A printer's sliding table has to tell a fixed light-gate sensor that it is nearly at the front of its travel, and this part under the table does it. The datum is the table's underside, on the line of the sensor's slot: two countersunk M3 clearance holes come down through the 3 mm table at 18.5 mm ahead of and behind it. The slot is 5 mm wide and runs along the travel; the sensor's top is 3 mm below the table, and its own screw heads, which reach under the slot's line, are 11.3 mm below. Something opaque must dip at least 6 mm into the slot, starting 12 mm ahead of the datum and staying there for the last 5 mm of travel. It carries no load, works indoors, and 200 are needed yearly.

What interrupts the light is a blade, and what holds it is a plate under the table, so I cut both from one 2 mm steel sheet and bend the blade down out of the plate's middle. Powder coating makes it black.

The blade ends 10 mm below the table: 7 mm into the slot, and 1.3 mm above the sensor's screw heads. It is centred in the 5 mm slot with 1.5 mm on each side, and its 24 mm length puts the leading edge 12 mm ahead of the datum and keeps the light blocked to the end of travel.

The plate itself passes 1 mm over the sensor. The screws come from above, so its two end tabs are tapped M3, with four turns of thread in 2 mm. Reliefs 2 mm wide beside the blade let it bend without pulling the tabs out of flat.

The model, in build123d:

```python
"""Y flag."""

from build123d import *

Y_FLAG = (24, 10)
Y_FLAG_PLATE = (20, 46, 2)
Y_FLAG_SCREWS = [(0, -18.5), (0, 18.5)]
UP = (0, 0, 1)
UNDER = (Align.CENTER, Align.CENTER, Align.MAX)
CUT = Mode.SUBTRACT


def level(spots, z, x=0, y=0):
    """A flat pattern about (x, y), at the height z."""
    return [(x + s[0], y + s[1], z) for s in spots]


def facing(spot, way):
    return Location(Plane(spot, z_dir=way))


def slab(x0, x1, y0, y1, z0, z1, mode=Mode.ADD):
    with Locations((x0, y0, z0)):
        Box(x1 - x0, y1 - y0, z1 - z0, align=Align.MIN, mode=mode)


def drill(spots, d, depth, face=UP):
    """Plain holes into the face that looks that way."""
    with Locations(*[facing(s, face) for s in spots]):
        Cylinder(d / 2, depth, align=UNDER, mode=CUT)


def folded(path, t, *radii):
    """The section of a bent sheet: the metal lies left of the path. One inside radius for all bends, or one for each."""
    near = [Vector(p) for p in path]
    sides = [Vector(a.Y - b.Y, b.X - a.X).normalized() for a, b in zip(near, near[1:])]
    far = [p + (a + b) * (t / (1 + a.dot(b))) for p, a, b in zip(near, sides[:1] + sides, sides + sides[-1:])]
    with BuildSketch() as section:
        Polygon(*near, *far[::-1], align=None)
        for p, q, a, b, r in zip(near[1:], far[1:], sides, sides[1:], radii * len(path)):
            inside, outside = (q, p) if a.cross(b).Z > 0 else (p, q)
            fillet(section.vertices().sort_by_distance(inside)[0], r)
            fillet(section.vertices().sort_by_distance(outside)[0], r + t)
    return section.sketch


(long, high), (wide, deep, t) = Y_FLAG, Y_FLAG_PLATE
root = 3 * t
with BuildPart() as flag:
    slab(-wide / 4, 3 * wide / 4, -deep / 2, deep / 2, -t, 0)
    fillet(flag.edges().filter_by(Axis.Z), 2)
    slab(-wide, root, -long / 2 - t, long / 2 + t, -t, 0, CUT)  # reliefs beside the blade
    extrude(Plane.XZ * folded([(root, 0), (-t / 2, 0), (-t / 2, -high)], t, t), long / 2, both=True)
    drill(level(Y_FLAG_SCREWS, 0), 3, t)

result = flag.part
```
